Cables rise through the hollow reducer at the foot of a robot arm, and this part keeps them off its 36 mm bore, which spins at up to 4,750 rpm. It turns with the slow output, whose face has a recess 49.2 mm across and 2 mm deep round a 44.6 mm hole; the link bolted on top covers that recess except for a 32 mm hole in the middle. The cables are two strands of 12 mm that twist by 170° each way, and they need shielding down to the underside of a motor bracket, 90.5 mm below the output face. Make 1,500 a year.

The tube lives between a fast bore and cables that rub as they twist. Acetal slides well against both and turns easily from rod.

An outside diameter of 34 mm leaves 1 mm to the spinning bore. With a 2 mm wall the inside is 30 mm, so two 12 mm strands lie side by side with 6 mm to spare.

It needs no screws. A flange 49 mm across and 1.9 mm thick drops into the recess, and the link above traps it with 0.1 mm of play. The tube is 91.45 mm long and ends 1 mm below the bracket, so the cables never meet the spinning input. Both mouths are chamfered 0.8 mm inside, where the strands bend over them.

CAD program (build123d, mm):

```python
"""J1 cable tube, upright as in the arm. z = 0 is the underside of the reducer's mounting flange, 25 below its output face."""

import math
from collections import namedtuple
from build123d import *

FLANGE_L = 80
LEAD = 0.5  # chamfer at the mouth of a seat
PLAY = 0.04  # off a spigot that centres in a seat
SLIP, FLOAT = 0.02, 0.5  # the reducer alone locates each joint: the far bearing slides on its journal and stands off the shoulder, and a sleeve is so loose in its cheek
COUNTERSINK = 13.5  # for ISO 10642 M6
ZERO_NOTCH = (4, 6)  # width and depth; at a joint's zero a gauge pin lies in the notches or reamed holes of both links
Thread = namedtuple("Thread", "pitch core clear head key sink")
M = {3: Thread(0.5, 2.5, 3.4, 5.5, 2.5, 6.2), 4: Thread(0.7, 3.3, 4.5, 7, 3, 8), 5: Thread(0.8, 4.2, 5.5, 8.5, 4, 9.5),
     6: Thread(1, 5, 6.6, 10, 5, 11), 8: Thread(1.25, 6.8, 9, 13, 6, 15), 12: Thread(1.75, 10.2, 13.5, 18, 10, 26)}
Servo = namedtuple("Servo", "watts frame pilot pcd screw screws flange shaft neck out key stator brake length grams")
SERVO_750 = Servo(750, 80, 70, 90, 6, 4, 8, 19, 9, 24, 6, 62, 34, 121, 2700)
SERVO_400 = Servo(400, 60, 50, 70, 5, 4, 7, 14, 18.5, 33.5, 5, 66, 30, 120, 1500)
SERVO_200 = Servo(200, 60, 50, 70, 5, 4, 7, 14, 11, 20, 5, 44, 26, 92, 1100)
SERVO_100 = Servo(100, 40, 30, 46, 4, 2, 5, 8, 7.5, 15, 3, 44, 24, 86, 550)
SERVOS = {"J1": SERVO_750, "J2": SERVO_750, "J3": SERVO_400, "J4": SERVO_200, "J5": SERVO_100, "J6": SERVO_100}
Reducer = namedtuple("Reducer", "size ratio kind od ft pcd n m body outz lip outd opcd on om back depth bore grams")
RED = {"J1": Reducer(32, 80, "hollow", 147, 11, 132, 12, 5, 115, 25, 5, 97, 72, 12, 5, 115, 32.5, 36, 3100),
       "J2": Reducer(32, 80, "motor hub", 138, 11, 127, 12, 5, 116, 53, 16, 110, 100, 16, 5, 110, 6, 19, 2500),
       "J3": Reducer(25, 80, "input shaft", 107, 9, 97, 10, 4, 86, 37.5, 5, 72, 44, 8, 6, 80, 8.5, 14, 1450),
       "J4": Reducer(20, 50, "hollow", 95, 8, 84, 12, 3, 74, 19, 4, 62, 46, 8, 4, 74, 25.5, 21, 1050),
       "J5": Reducer(20, 80, "input shaft", 75, 6.5, 68, 8, 3, 60, 26, 4, 56, 28, 6, 4, 0, 0, 8, 520),
       "J6": Reducer(20, 50, "motor hub", 75, 6.5, 68, 8, 3, 60, 24.5, 6, 56, 49, 8, 3, 0, 0, 8, 500)}
CLOCK_PIN = 4  # how far a clocking pin reaches into its link
HOLLOW_END = {"J1": (54, 45, 4, 7), "J4": (34, 27.5, 3, 6)}  # diameter, bolt circle, thread, length behind the body
Belt = namedtuple("Belt", "pitch width motor reducer teeth")
BELTS = {"J1": Belt(5, 15, 40, 40, 70), "J3": Belt(5, 15, 32, 32, 105), "J4": Belt(5, 9, 25, 30, 48), "J5": Belt(3, 6, 30, 30, 140)}
HTD = {5: (0.57, 2.16, 3.3, 1.2), 3: (0.38, 1.28, 2, 0.85)}  # by pitch: pitch line over the teeth, groove depth and width, belt's back
Stop = namedtuple("Stop", "radius finger sleeve length collar neck depth plate t m screw")
STOPS = {"J1": Stop(80, 8, 16, 5, (14, 19), 0, 13, (-6, 10, 28), 10, 6, (2, 22)),
         "J3": Stop(51, 8, 16, 5, (14, 5), 11, 10, (-8.7, 10.3, 21), 5, 5, (1, 15)),
         "J5": Stop(34, 5, 10, 4, (9, 3), 7, 7, (-5.7, 5.7, 13), 4, 3, (0, 9.5))}


def pitch_radius(belt, teeth):
    return teeth * belt.pitch / (2 * math.pi)


def at(way, level, u=0, v=0):
    return Vector({"X": (level, u, v), "Y": (u, level, v), "Z": (u, v, level)}[way[-1]])


def sign(way):
    return -1 if way[0] == "-" else 1


def ring(pcd, count, start=0, about=(0, 0)):
    turns = [math.radians(start + 360 * k / count) for k in range(count)]
    return [(about[0] + pcd / 2 * math.cos(t), about[1] + pcd / 2 * math.sin(t)) for t in turns]


def both(value):
    return -value, value


def oblong(u0, u1, v0, v1, r, top=None):
    """A rectangle's corners as circles (u, v, radius); top: another radius for the two upper ones."""
    top = top or r
    return [(u1 - r, v0 + r, r), (u1 - top, v1 - top, top), (u0 + top, v1 - top, top), (u0 + r, v0 + r, r)]


def grown(circles, by):
    return [(u, v, r + by) for u, v, r in circles]


def wrap(circles):
    """An outline as a band round circles, anticlockwise; a negative radius is a hollow.
    For each circle: centre, radius, the angle of the outward normal where the band arrives, and how far it turns there."""
    normals = [math.atan2(b[1] - a[1], b[0] - a[0]) - math.acos((a[2] - b[2]) / math.dist(a[:2], b[:2])) for a, b in zip(circles, circles[1:] + circles[:1])]
    turns = [(normals[k] - normals[k - 1]) % math.tau - math.tau * (c[2] < 0) for k, c in enumerate(circles)]
    return [(*c, normals[k - 1], turns[k]) for k, c in enumerate(circles)]


def polar(u, v, r, angle):
    return u + r * math.cos(angle), v + r * math.sin(angle)


def outline(circles, way="Z", level=0):
    """The face inside such a band."""
    arcs = [[at(way, level, *polar(u, v, r, a + t * f)) for f in (0, 0.5, 1)] for u, v, r, a, t in wrap(circles)]
    return Face(Wire([edge for a, b in zip(arcs, arcs[1:] + arcs[:1]) for edge in (Edge.make_three_point_arc(*a), Edge.make_line(a[2], b[0]))]))


def rounded(points):
    """Edges through points (u, v); a third number rounds that corner."""
    corners, edges = [Vector(p[:2]) for p in points], []
    last = corners[0]
    for before, here, after, p in zip(corners, corners[1:], corners[2:] + [None], points[1:]):
        if len(p) == 2:
            edges.append(Edge.make_line(last, here))
            last = here
            continue
        back, forth = (before - here).normalized(), (after - here).normalized()
        reach = p[2] / math.tan(math.radians(back.get_angle(forth)) / 2)
        edges += [Edge.make_line(last, here + back * reach), Edge.make_tangent_arc(here + back * reach, -back, here + forth * reach)]
        last = here + forth * reach
    return edges


def slab(axis, circles, profile):
    """A solid whose flank is the profile, points (inset, level), swept round the outline."""
    flank, along = rounded(profile), at(axis, 1)
    faces = [outline(grown(circles, -p[0]), axis, p[1]) for p in (profile[0], profile[-1])]
    band = wrap(circles)
    for (u, v, r, a, t), following in zip(band, band[1:] + band[:1]):
        start, end = at(axis, 0, *polar(u, v, r, a)), at(axis, 0, *polar(u, v, r, a + t))
        inward = [-at(axis, 0, *polar(0, 0, 1, angle)) for angle in (a, a + t)]
        first, second = (Plane(p, x_dir=n, z_dir=n.cross(along)).location for p, n in zip((start, end), inward))
        pivot = Axis(at(axis, 0, u, v), at(axis, 0, 1, 0).cross(at(axis, 0, 0, 1)) * math.copysign(1, t))
        faces += [Face.revolve(e.moved(first), abs(math.degrees(t)), pivot) for e in flank]
        faces += [Face.extrude(e.moved(second), at(axis, 0, *polar(*following[:4])) - end) for e in flank]
    return Solid(Shell(faces))


def prism(axis, circles, start, end, taper=0):
    """The outline from one level to another, drawn in by taper a millimetre."""
    return slab(axis, circles, [(0, start), (taper * abs(end - start), end)])


def turned(profile, way="+Z", u=0, v=0):
    """A closed profile of (radius, level), revolved about the axis through (u, v)."""
    radial = at(way, 0, 1, 0)
    place = Plane(at(way, 0, u, v), x_dir=radial, z_dir=radial.cross(at(way, 1))).location
    return Solid.revolve(Face(Wire(rounded([*profile, profile[0][:2]]))).moved(place), 360, Axis(at(way, 0, u, v), at(way, 1)))


def rod(way, d, start, end, u=0, v=0, taper=0):
    return turned([(0, start), (d / 2, start), (d / 2 - taper * abs(end - start), end), (0, end)], way, u, v)


class Pocket(namedtuple("Pocket", "way level circles depth tool")):
    """A milled recess or window; tool is the cutter's diameter."""

    def cutters(self):
        return [prism(self.way[-1], self.circles, self.level - sign(self.way) * self.depth, self.level)]


class Holes(namedtuple("Holes", "way level spots kind d depth through", defaults=(False,))):
    """Holes of a kind: "drill", "countersunk", "sink" (flat-bottomed), "ream" or "tap"; blind ones of the last two are drilled deeper."""

    def drilled(self):
        """Diameter and depth of the drill."""
        d, spare = (M[self.d].core, 3 * M[self.d].pitch) if self.kind == "tap" else (round(self.d - (0.2 if self.d < 13 else 0.5), 1), 1.5) if self.kind == "ream" else (self.d, 0)
        return d, self.depth + (0 if self.through else spare)

    def cutters(self):
        d, deep = self.drilled()
        mouth = [(COUNTERSINK / 2, 0), (d / 2, (COUNTERSINK - d) / 2)] if self.kind == "countersunk" else [(self.d / 2, 0)]
        steps = [(0, 0), *mouth, (self.d / 2, self.depth)]
        steps += [(d / 2, self.depth), (d / 2, deep)] if deep > self.depth else []
        steps += [(0, deep + (0 if self.through or self.kind == "sink" else d / 2 * math.tan(math.radians(20))))]
        return [turned([(r, self.level - sign(self.way) * z) for r, z in steps], self.way, *spot) for spot in self.spots]


class Track(namedtuple("Track", "way level radius start end width depth")):
    """A curved groove about the origin in which a stop's finger runs, between two angles or all round."""

    def cutters(self):
        top, low, half = self.level, self.level - sign(self.way) * self.depth, self.width / 2
        corners = [at(self.way, z, *polar(0, 0, self.radius + e, math.radians(self.start))) for e, z in ((-half, low), (half, low), (half, top), (-half, top))]
        pivot = Axis((0, 0, 0), at(self.way, 0, 1, 0).cross(at(self.way, 0, 0, 1)))
        ends = [rod(self.way, self.width, low, top, *polar(0, 0, self.radius, math.radians(a))) for a in (self.start, self.end) if self.end - self.start < 360]
        return [Solid.revolve(Face(Wire.make_polygon(corners)), self.end - self.start, pivot), *ends]


class Slots(namedtuple("Slots", "way level ends width depth")):
    """Straight slots, each between the centres of its two round ends."""

    def cutters(self):
        return [prism(self.way[-1], [(*end, self.width / 2) for end in pair], self.level - sign(self.way) * self.depth, self.level) for pair in self.ends]


def zero_notch(way, level, spot, out):
    return Slots(way, level, [(spot, (spot[0] + 6 * out[0], spot[1] + 6 * out[1]))], *ZERO_NOTCH)


def cutters(features):
    return [solid for feature in features for solid in feature.cutters()]


def clearance(way, level, spots, m, depth):
    return Holes(way, level, spots, "drill", M[m].clear, depth, True)


def counterbores(way, level, spots, m, depth):
    return Holes(way, level, spots, "sink", M[m].sink, depth)


def tapped(way, level, spots, m, depth, through=False):
    return Holes(way, level, spots, "tap", m, depth, through)


def output_ring(joint, about=(0, 0)):
    return ring(RED[joint].opcd, RED[joint].on, 0, about)


def pin_d(joint):
    return 4 if RED[joint].size > 20 else 3


def flange_pin(joint, turn=0, hand=1, about=(0, 0)):
    """Midway between the first two screws; hand is -1 where the link's sketch shows the reducer from behind."""
    return polar(*about, RED[joint].pcd / 2, hand * math.radians(turn + 180 / RED[joint].n))


def output_pin(joint, turn=0, hand=1):
    return polar(0, 0, RED[joint].opcd / 2, hand * math.radians(turn + 180 / RED[joint].on))


def pin_hole(joint, way, level, spot, wall=0):
    return Holes(way, level, [spot], "ream", pin_d(joint), wall or CLOCK_PIN + 0.5, bool(wall))


def motor_ring(servo, about=(0, 0)):
    return ring(servo.pcd, servo.screws, 45, about)


CHEEK_GAP = 73
CHEEK_SEAT = 82
J3_BEARING, J3_SLEEVE_D = (60, 78, 10), 72
SLEEVE_SCREWS = {"J3": (84, 6, 30), "J5": (55, 4, 45)}  # circle, count, and the first one's angle from the stop
GUIDE_POST_R, GUIDE_POSTS = 44, (30, 95, 160)  # their radius, and their angles back from the clip
J3_BEARING_Y = 58  # its inner face
TINE_GAP = 43
TINE_SEAT = 49
J5_BEARING, J5_SLEEVE_D = (40, 52, 7), 46
WRIST_FRONT = -42
J5_BEARING_Y = 30  # its inner face
WRIST_BORE = 58
J6_TURN = 22.5
J6_SCREWS = ring(RED["J6"].pcd, RED["J6"].n, J6_TURN)
J6_PIN = flange_pin("J6", J6_TURN, -1)  # it goes through the nose into the body
ISO_PCD, ISO_PILOT, ISO_PILOT_L, ISO_RECESS, ISO_DOWEL = 31.5, 40, 6, 20, 5  # ISO 9409-1-31.5-4-M5
ISO_SCREWS, ISO_DOWEL_AT = ring(ISO_PCD, 4, 45), (-ISO_PCD / 2, 0)


def pulley_width(belt):
    return belt.width + 4


def input_end(joint):
    return -RED[joint].depth - HOLLOW_END[joint][3]


def belt_level(joint):
    return input_end(joint) - BELTS[joint].width / 2


def motor_level(joint):
    return belt_level(joint) - pulley_width(BELTS[joint]) / 2 - SERVOS[joint].neck


def tip_radius(belt, teeth):
    return round(pitch_radius(belt, teeth) - HTD[belt.pitch][0], 2)


Round = namedtuple("Round", "profile holes", defaults=((),))
C = 0.4  # edge break


def ring_pulley_sizes(joint):
    belt, (d, pcd, m, _), end = BELTS[joint], HOLLOW_END[joint], input_end(joint)
    tip, bore, low, top = tip_radius(belt, belt.reducer), RED[joint].bore / 2 + 0.5, end - belt.width - 1, end + 3
    return Round([(bore, low), (tip - 0.8, low), (tip, low + 0.8), (tip, end + 1), (tip + 2.5, end + 1), (tip + 2.5, top), (d / 2 + LEAD, top), (d / 2, top - LEAD), (d / 2, end), (bore, end)],
                 [clearance("-Z", low, ring(pcd, 6), m, end - low)])


CABLE_TUBES = {"J1": (34, 30), "J4": (20, 18.5)}  # outside and bore; the leads' own sections, without the gaps between them, fill 22 and 30% of the bores


def cable_tube_sizes(joint):
    unit, (r, bore) = RED[joint], (d / 2 for d in CABLE_TUBES[joint])
    low, top, rim, mouth = motor_level(joint) - 1, unit.outz - 0.05, unit.bore / 2 + 6.5, 0.4 * (r - bore)
    return Round([(bore + mouth, low), (r - mouth / 2, low), (r, low + mouth / 2), (r, top - 1.9), (rim, top - 1.9), (rim, top), (bore + 0.8, top), (bore, top - 0.8), (bore, low + mouth)])


SLEEVE_FLAT = 45  # the angle, on a sleeve, of the flat that makes room for the stop


def sleeve_screws(joint):
    pcd, count, start = SLEEVE_SCREWS[joint]
    return ring(pcd, count, start + SLEEVE_FLAT)


def sleeve_sizes(joint, flange, t, pilot, wall, bearing, reach, bore, m):
    """z = 0 is the flange's seat; the journal's end lies reach below it. The bearing centres the sleeve: the joint is swung through, and the screws are tightened last."""
    r, j, neck = (pilot - FLOAT) / 2, (bearing[0] - SLIP) / 2, bearing[2] + FLOAT - reach
    flat, turn, width = STOPS[joint].radius + STOPS[joint].plate[0] - 0.5, math.radians(SLEEVE_FLAT), 7
    ends = [polar(*polar(0, 0, flat + width / 2, turn), end, turn + math.pi / 2) for end in both(flange / 4)]
    return Round([(bore / 2 + 1, -reach), (j - LEAD, -reach), (j, LEAD - reach), (j, neck), (j + 2, neck), (j + 2, -wall), (r - LEAD, -wall), (r, LEAD - wall), (r, 0),
                  (flange / 2, 0), (flange / 2, t - C), (flange / 2 - C, t), (bore / 2 + 2, t), (bore / 2, t - 2), (bore / 2, 1 - reach)],
                 [clearance("+Z", t, sleeve_screws(joint), m, t), Slots("+Z", t, [ends], width, t + 0.3)])


ADAPTER_T, ADAPTER_PILOT, ADAPTER_SCREWS = 8, 82.5, ring(98, 4)
ADAPTER_LOW = -RED["J2"].depth - ADAPTER_T
O_RING, O_RING_Z = (80, 1.5), -3.8
FLANGE_SHOULDER = ISO_PILOT_L - FLANGE_L  # the nose ends 1 behind it, so that no tool can touch it
NOSE_D, NOSE_END, J6_SEAT, J6_MOTOR_Z = 84, FLANGE_SHOULDER + 1, -46, -39
J6_FACE = J6_SEAT - RED["J6"].outz
FLANGE_D = 60
FLANGE_SINK = 1.7
J3_SLEEVE_T, J5_SLEEVE_T = 5, 4
GUIDE_D, GUIDE_T, GUIDE_SINK, DRUM_R, DRUM_H = 99, 5, 2.4, 32, 35
GUIDE_WEB, GUIDE_CLIP = (11, 17), (25.2, 0)  # its underside and its top; the screw in it
GUIDE_SCREWS = [polar(0, 0, GUIDE_POST_R, math.radians(a)) for a in GUIDE_POSTS]


def adapter_sizes():
    low, top, r, groove = ADAPTER_LOW, -RED["J2"].depth, ADAPTER_PILOT / 2 - PLAY / 2, O_RING[0] / 2
    seat = SERVO_750.pilot / 2
    return Round([(seat + LEAD, low), (54 - C, low), (54, low + C), (54, top), (r, top), (r, O_RING_Z - 1), (groove, O_RING_Z - 1), (groove, O_RING_Z + 1), (r, O_RING_Z + 1),
                  (r, -1.2 - LEAD), (r - LEAD, -1.2), (15, -1.2), (15, low + 3), (seat, low + 3), (seat, low + LEAD)],
                 [tapped("-Z", low, motor_ring(SERVO_750), 6, ADAPTER_T, True), clearance("-Z", low, ADAPTER_SCREWS, 5, ADAPTER_T)])


def guide_sizes():
    rim, bore, (low, web) = GUIDE_D / 2, DRUM_R - 2, GUIDE_WEB
    return Round([(bore + LEAD, 0), (rim - C, 0), (rim, C), (rim, GUIDE_T - 1), (rim - 1, GUIDE_T), (DRUM_R, GUIDE_T), (DRUM_R, DRUM_H - LEAD), (DRUM_R - LEAD, DRUM_H), (bore + C, DRUM_H),
                  (bore, DRUM_H - C), (bore, web), (18, web), (18, low), (bore, low), (bore, LEAD)],
                 [tapped("+Z", web, [GUIDE_CLIP], 4, web - low, True), Pocket("+Z", DRUM_H, oblong(DRUM_R - 13, DRUM_R + 9, -7, 7, 5.5), DRUM_H - web, 10),
                  Track("-Z", 0, rim, -164, -2, 2 * (rim - DRUM_R) - 1, GUIDE_T + 0.3),
                  counterbores("+Z", GUIDE_T, GUIDE_SCREWS, 4, GUIDE_SINK), clearance("+Z", GUIDE_T - GUIDE_SINK, GUIDE_SCREWS, 4, GUIDE_T - GUIDE_SINK)])


def nose_sizes():
    """J6 stands at zero when the flange's dowel hole is in line with the notch."""
    r, well, spigot, bore = NOSE_D / 2, RED["J6"].od / 2, WRIST_BORE / 2 + 1 - PLAY / 2, SERVO_100.pilot / 2
    return Round([(well + LEAD, NOSE_END), (r - 1.5, NOSE_END), (r, NOSE_END + 1.5), (r, WRIST_FRONT - 1.5), (r - 1.5, WRIST_FRONT), (spigot, WRIST_FRONT), (spigot, J6_MOTOR_Z - LEAD),
                  (spigot - LEAD, J6_MOTOR_Z), (bore + LEAD, J6_MOTOR_Z), (bore, J6_MOTOR_Z - LEAD), (bore, J6_SEAT), (well, J6_SEAT), (well, NOSE_END + LEAD)],
                 [clearance("+Z", WRIST_FRONT, J6_SCREWS, 3, WRIST_FRONT - J6_SEAT), tapped("+Z", J6_MOTOR_Z, motor_ring(SERVO_100), 4, J6_MOTOR_Z - J6_SEAT, True),
                  pin_hole("J6", "+Z", WRIST_FRONT, J6_PIN, WRIST_FRONT - J6_SEAT), zero_notch("-Z", NOSE_END, (-r, 0), (-1, 0))])


def flange_sizes():
    face, r, pilot, recess, seat = -FLANGE_L, FLANGE_D / 2, ISO_PILOT / 2 - 0.01, ISO_RECESS / 2, RED["J6"].outd / 2
    shoulder, skirt = FLANGE_SHOULDER, J6_FACE + RED["J6"].lip - 0.8  # the seal runs on the skirt
    return Round([(recess + LEAD, face), (pilot - LEAD, face), (pilot, face + LEAD), (pilot, shoulder), (r - LEAD, shoulder), (r, shoulder + LEAD), (r, skirt), (seat + LEAD, skirt),
                  (seat, skirt - LEAD), (seat, J6_FACE), (recess, J6_FACE), (recess, face + LEAD)],
                 [counterbores("-Z", shoulder, output_ring("J6"), 3, FLANGE_SINK), clearance("-Z", shoulder + FLANGE_SINK, output_ring("J6"), 3, J6_FACE - shoulder - FLANGE_SINK),
                  pin_hole("J6", "-Z", shoulder, output_pin("J6", hand=-1), J6_FACE - shoulder),
                  tapped("-Z", face, ISO_SCREWS, 5, J6_FACE - face, True), Holes("-Z", face, [ISO_DOWEL_AT], "ream", ISO_DOWEL, 6)])


ROUNDS = {
    "J1 ring pulley": ring_pulley_sizes("J1"), "J4 ring pulley": ring_pulley_sizes("J4"),
    "J1 cable tube": cable_tube_sizes("J1"), "J4 cable tube": cable_tube_sizes("J4"),
    "J3 sleeve": sleeve_sizes("J3", 94, J3_SLEEVE_T, J3_SLEEVE_D, CHEEK_SEAT - CHEEK_GAP, J3_BEARING, CHEEK_SEAT - J3_BEARING_Y, 48, 4),
    "J5 sleeve": sleeve_sizes("J5", 62, J5_SLEEVE_T, J5_SLEEVE_D, TINE_SEAT - TINE_GAP, J5_BEARING, TINE_SEAT - J5_BEARING_Y, 32, 3),
    "J2 motor adapter": adapter_sizes(), "J2 cable guide": guide_sizes(), "Wrist nose": nose_sizes(), "Tool flange": flange_sizes(),
}
sizes = ROUNDS["J1 cable tube"]

with BuildPart() as piece:
    with BuildSketch(Plane.XZ):
        Polygon(*sizes.profile, align=None)
    revolve(axis=Axis.Z)
    if sizes.holes:
        add(cutters(sizes.holes), mode=Mode.SUBTRACT)

result = piece.part
```
